A 10.8 kg battery stands in a shallow cradle on the floor of a small moored craft. It must stay there when the craft slams in waves or is turned over, and must come out with one spanner for a change ashore.

Take the centre of the battery's top as datum. The top is 172 mm along the craft and 330 mm across. Two upright M6 tie rods stand on the craft's middle line, 113 mm fore and aft of the datum, end 32 mm above it, and take nuts from above. The battery's terminals are 125 mm to either side of that line, under rubber boots, and nothing metal may come near them.

Design the piece that the rods pull down on the battery. Count three times the battery's weight, 320 N upward. The air is damp, with some spray. We build 25 craft a year with one battery each.

The rods are 226 mm apart and the battery is 172 mm wide between them, so a straight bar on the middle line does the job and stays more than 100 mm from the terminals.

I use 20 x 20 x 2 mm tube in 6063-T6. With 160 N at each rod and the load spread over the battery, the moment in the middle is 160 x (113 - 43) = 11.2 N m. The section modulus is about 755 mm³, so the stress is 15 MPa. The tube's flat underside rests on the battery without a sharp edge.

It is sawn to 256 mm, which leaves 15 mm beyond the middle of each hole. The two holes are 6.6 mm and go through both walls, drilled in a jig. The ends stay open, so water runs out. Two nuts off, and the bar lifts away. Loose, it is long enough to bridge the two terminals, which are 250 mm apart, so their rubber boots stay on until the bar is out of the craft, and the new battery's terminals are covered before the bar goes back in.

CAD program (CadQuery, mm):

```python
"""Hold-down bar.

x runs along the craft and z up. The origin is the middle of the tube, 10 above the centre of the battery's top.
"""

import cadquery as cq

WALL, TUBE_R = 2, 2  # wall and corner of all rectangular tube
CLEAR = {3: 3.4, 4: 4.5, 5: 5.5, 6: 6.6, 8: 9, 12: 13}
BATTERY_MEMBER_X = (1064, 1290)
STRINGER = 20
BATTERY_X = sum(BATTERY_MEMBER_X) / 2
HOLD_BAR_L = 256

ROD_AT = [(x, 0) for x in BATTERY_MEMBER_X]

bore = cq.Workplane("XY").box(HOLD_BAR_L, STRINGER - 2 * WALL, STRINGER - 2 * WALL)

result = (
    cq.Workplane("XY")
    .box(HOLD_BAR_L, STRINGER, STRINGER)
    .edges("|X")
    .fillet(TUBE_R)
    .cut(bore)
    .copyWorkplane(cq.Workplane("XY", origin=(0, 0, STRINGER / 2)))
    .pushPoints([(x - BATTERY_X, y) for x, y in ROD_AT])
    .hole(CLEAR[6])
)
```
